Design the base that lines up a motor encoder's optics. Distances run rearward from its seat; angles anticlockwise from the right, seen from behind.

- Bracket: 20 mm register, 2.3 mm deep.
- Shaft: 12 mm, 4,000 rpm. A 16 mm hub from 3 mm carries a 33 mm glass disc, 11.6 to 12.6 mm.
- Circuit board: 14 to 15.6 mm, with a flat upper edge 19.5 mm above the axis. Three M2.5 screws pass through it into the bracket at 25°, 155° and 270° on a 46 mm circle; its 2 mm locating holes lie there at 0° and 300°.
- Lamp: 4.7 mm across, 6.5 mm long, side leads, at 330°, 14.5 mm radius, facing the board's sensor.
- Cable: 7.4 mm rubber tail from above, at 7 mm, under a saddle with feet at 5.2 mm and screws 28.5 mm above the axis, 8.2 mm either side. Loose wires continue inside.

80 °C; 30,000 a year.

Sensor, lamp and disc must line up without adjustment, so one moulding carries the board and the lamp. I use PPS-GF40, which stays stiff at 80 °C and moulds accurately.

A 19.9 mm spigot centres the base in the bracket. Three posts 14 mm high set the board's distance, and the screws clamp straight through them.  The screw holes are loose, so two 1.94 mm dowels place the board, with 0.06 mm play in its holes. The 13 mm centre hole clears the shaft by 0.5 mm.

The lamp stands in a 5 mm high socket on the 2 mm plate, which leaves 3.1 mm between it and the disc. A slot in the socket lets its leads out.

Loose wires beside a spinning glass disc are a risk, so a wall 22 mm wide and 13.5 mm high stands between them. Above it, a 3.4 mm radius cradle takes the cable's tail between the saddle's two posts.

The part in build123d (millimetres):

```python
"""Encoder base."""

from build123d import *

UP = (Align.CENTER, Align.CENTER, Align.MIN)
CUT = Mode.SUBTRACT
DRAFT = 1
LEAD_IN = 0.5
ENCODER_AT = 116
REGISTER_D = 20
BOARD_T = 1.6
BASE_D, BASE_T, BASE_HOLE, BASE_SPIGOT = 54, 2, 13, 1.5
POST_R, POST_ANGLES, POST_D, POST_H, M25_HOLE = 23, (25, 155, 270), 6.4, 14, 2.8
DOWEL_ANGLES, DOWEL_HOLE, PILLAR_D, GUARD = (0, 300), 2, 3.6, (22, 1.6)
OPTIC_R = 14.5
OPTIC_ANGLE = 330
LAMP_D = 4.7
SOCKET_D = 7.5
SOCKET_H = 5
BOARD_FLAT = 19.5
GASKET_GAP = 1.5
COVER_AT = ENCODER_AT + GASKET_GAP
BOOT_Y = 5.5
CLAMP_XY = (8.2, 28.5)
CLAMP_T = 1
CLAMP_R = 3.4
CLAMP_LEG = 1.2
CLAMP_ANGLE = 75
BOOT_AT = COVER_AT + BOOT_Y
CLAMP_HEEL = Vector(CLAMP_LEG, CLAMP_R + 2 * CLAMP_T).rotate(Axis.Z, -CLAMP_ANGLE) - Vector(0, 2 * CLAMP_T)  # where a foot begins
CLAMP_AT = BOOT_AT + CLAMP_HEEL.Y
POST_PLACES = [Rot(Z=a) * Pos(POST_R, 0) for a in POST_ANGLES]
DOWEL_PLACES = [Rot(Z=a) * Pos(POST_R, 0) for a in DOWEL_ANGLES]
CLAMP_PLACES = [Pos(side * CLAMP_XY[0], CLAMP_XY[1]) for side in (-1, 1)]
OPTIC_PLACE = Rot(Z=OPTIC_ANGLE) * Pos(OPTIC_R, 0)


def turned(*corners):
    """A solid of revolution from (diameter, z) corners; a third number rounds that corner."""
    with BuildPart() as solid:
        with BuildSketch(Plane.XZ) as section:
            with BuildLine():
                Polyline(*[(c[0] / 2, c[1]) for c in corners], close=True)
            make_face()
            for d, z, radius in (c for c in corners if len(c) == 3):
                fillet(section.vertices().sort_by_distance((d / 2, z))[0], radius)
        revolve(axis=Axis.Z)
    return solid.part


with BuildPart() as base:
    add(turned((BASE_HOLE, 0), (REGISTER_D - 3, 0), (REGISTER_D - 2.9, -BASE_SPIGOT), (REGISTER_D - 0.7, -BASE_SPIGOT),
               (REGISTER_D - 0.1, 0.3 - BASE_SPIGOT), (REGISTER_D - 0.1, 0), (BASE_D, 0), (BASE_D - 0.1, BASE_T),
               (BASE_HOLE + 0.1, BASE_T)))
    with BuildSketch():
        with Locations((0, CLAMP_XY[1])):
            Rectangle(2 * CLAMP_XY[0], POST_D, align=(Align.CENTER, Align.MAX))
    extrude(amount=BASE_T, taper=DRAFT)
    for y, size, height in ((CLAMP_XY[1], (2 * CLAMP_XY[0], BASE_T), CLAMP_AT - ENCODER_AT),  # cradle for the lead
                            (BOARD_FLAT - GUARD[1] / 2, GUARD, POST_H - LEAD_IN)):  # keeps its wires off the disc
        with BuildSketch():
            with Locations((0, y)):
                Rectangle(*size)
        extrude(amount=height, taper=DRAFT)
    with Locations(Pos(0, CLAMP_XY[1], BOOT_AT - ENCODER_AT) * Rot(X=90)):
        Cylinder(CLAMP_R, POST_D, mode=CUT)
    for places, height in ((POST_PLACES, POST_H), (CLAMP_PLACES, CLAMP_AT - ENCODER_AT)):
        with Locations(places):
            Cone(POST_D / 2, POST_D / 2 - 0.25, height, align=UP)
            Cone(M25_HOLE / 2 + 0.2, M25_HOLE / 2, height, align=UP, mode=CUT)
    with Locations(DOWEL_PLACES):  # dowels set the sensor on the tracks
        add(turned((0, 0), (PILLAR_D, 0), (PILLAR_D - 0.6, POST_H - 0.2), (DOWEL_HOLE - 0.06, POST_H - 0.2),
                   (DOWEL_HOLE - 0.1, POST_H + BOARD_T + 0.4, 0.5), (0, POST_H + BOARD_T + 0.4)))
    with Locations(Pos(Z=BASE_T) * OPTIC_PLACE):
        add(turned((LAMP_D + 0.2, 0), (SOCKET_D, 0), (SOCKET_D - 0.2, SOCKET_H), (LAMP_D + 0.35, SOCKET_H)))
        with Locations(Pos(SOCKET_D / 2, 0, SOCKET_H / 2) * Rot(X=90)):
            Wedge(SOCKET_D, SOCKET_H, 2.6, 0, -0.1, SOCKET_D, 2.7, mode=CUT)  # way out for the lamp's leads

result = base.part
```
